The rear axle of a transport robot rocks ±1.25° on a fixed 20 mm pin, and this is the bearing housing at its middle. The pin runs between two chassis plates whose facing sides are 100 mm apart. Each end of the housing takes a flanged dry bush, 23 mm outside and 15 mm long, with a flange 1.5 mm thick and 30 mm across. Two 5 mm steel webs, 36 to 41 mm from the middle on each side, carry the axle and can be bored to suit. The load is up to 4.1 kN across the pin and may act 26 mm off the middle. The axle's plate passes 25 mm above the pin's axis. One per robot, 400 a year.

Bushes and webs both want a round part, so the housing is a plain tube turned from S355 bar, which welds well to the webs. It's 40 mm across and leaves 5 mm to the plate above.

The length follows from the gap: 100 less two 1.5 mm flanges and 0.6 mm of end play gives 96.4 mm.

With the load 26 mm off the middle, one bush takes about 3.4 kN. On 20 x 15 mm that's 11 MPa, which is light for a dry bush that only rocks. The webs sit right over the bushes, so the tube hardly bends.

The 23 mm bore runs straight through. After welding, one reamer pass trues both seats in line. The 8.5 mm wall leaves enough metal for that weld, and 1 mm chamfers at the ends lead the bushes in.

CAD program (OpenSCAD, mm):

```openscad
// Swing hub.

$fn = 96;

CASTER_PLATE = 94;
BUSH_D = 23;
BUSH_FLANGE = 1.5;
PIVOT_HUB_D = 40;
HUB_PLAY = 0.6;
BRIDGE_GAP = CASTER_PLATE + 6;
SWING_HUB_L = BRIDGE_GAP - 2 * BUSH_FLANGE - HUB_PLAY;

// A ring about z, with chamfers c.
module sleeve(inner, outer, z0, z1, c) {
    a = inner / 2;
    b = outer / 2;
    rotate_extrude()
        polygon([
            [a, z0 + c], [a + c, z0], [b - c, z0], [b, z0 + c],
            [b, z1 - c], [b - c, z1], [a + c, z1], [a, z1 - c]
        ]);
}

length = SWING_HUB_L;

sleeve(BUSH_D, PIVOT_HUB_D, -length / 2, length / 2, 1);
```
